Design the load-bearing core of a small swinging handle that draws a power supply out of a server with up to 100 N, applied forward at its middle. It turns on two 3 mm rivet shoulders, between ears whose inner faces are 35 mm apart; the pivot axis lies 3.6 mm ahead of a flat wall, and a friction washer bears on each side from within. A nylon grip, 4.4 mm deep and 7 mm high at the crossbar, will be moulded over everything more than 9.6 mm from the axis, and its front ends 18.6 mm from the axis. 200,000 are needed each year.

A U of 1.2 mm S355 steel does this with one stamping and two bends; it is tumbled and zinc plated. Outside it measures 34.7 mm, which leaves 0.15 mm to each ear.

The eyes have a radius of 3.1 mm, so they turn 0.5 mm clear of the wall. Their 3.1 mm holes give the shoulders 0.1 mm of play. The arms are 4.6 mm high, which leaves 1.2 mm of nylon above and below, and the crossbar's front lies 17 mm from the axis, which centres the steel in the grip's depth.

The crossbar is the weak place. With 100 N spread over a 20 mm finger and free corners, it would see 590 N·mm / 1.10 mm³ = 530 MPa, above the yield of 355. Dry nylon round it is about as stiff as the steel and takes about half; the bent corners take a share too. Damp nylon gives less help, so a pull test has to confirm it.

CAD program (FreeCAD, mm):

```python
"""Handle strap. About the middle of the pivot axis, which is x."""

import FreeCAD as App
import Part
from FreeCAD import Vector

EAR_X = 17.5
PIVOT_D = 3
PIVOT_PLAY = 0.1
SIDE_PLAY = 0.15
STRAP_T, STRAP_H, EYE_R, STRAP_L = 1.2, 4.6, 3.1, 17


def block(width, length, radius):
    """Block from y = 0 down to -length, with its two lower corners rounded."""
    box = Part.makeBox(width, length, STRAP_H, Vector(-width / 2, -length, -STRAP_H / 2))
    # the upright edges are the ones centred on z = 0
    corners = [
        e for e in box.Edges
        if abs(e.CenterOfMass.z) < 1e-6 and e.CenterOfMass.y < -length / 2
    ]
    return box.makeFillet(radius, corners)


x = EAR_X - SIDE_PLAY - STRAP_T / 2
strap = block(2 * x + STRAP_T, STRAP_L, 2 * STRAP_T).cut(
    block(2 * x - STRAP_T, STRAP_L - STRAP_T, STRAP_T)
)
for eye_x in (-x, x):
    eye = Part.makeCylinder(EYE_R, STRAP_T, Vector(eye_x - STRAP_T / 2, 0, 0), Vector(1, 0, 0))
    # turn the seam into the strap, so that the rim stays one face
    eye.rotate(Vector(0, 0, 0), Vector(1, 0, 0), 90)
    strap = strap.fuse(eye)

pivot = Part.makeCylinder(
    (PIVOT_D + PIVOT_PLAY) / 2, 2 * EAR_X, Vector(-EAR_X, 0, 0), Vector(1, 0, 0)
)
result = strap.cut(pivot).removeSplitter()
Part.show(result)
```
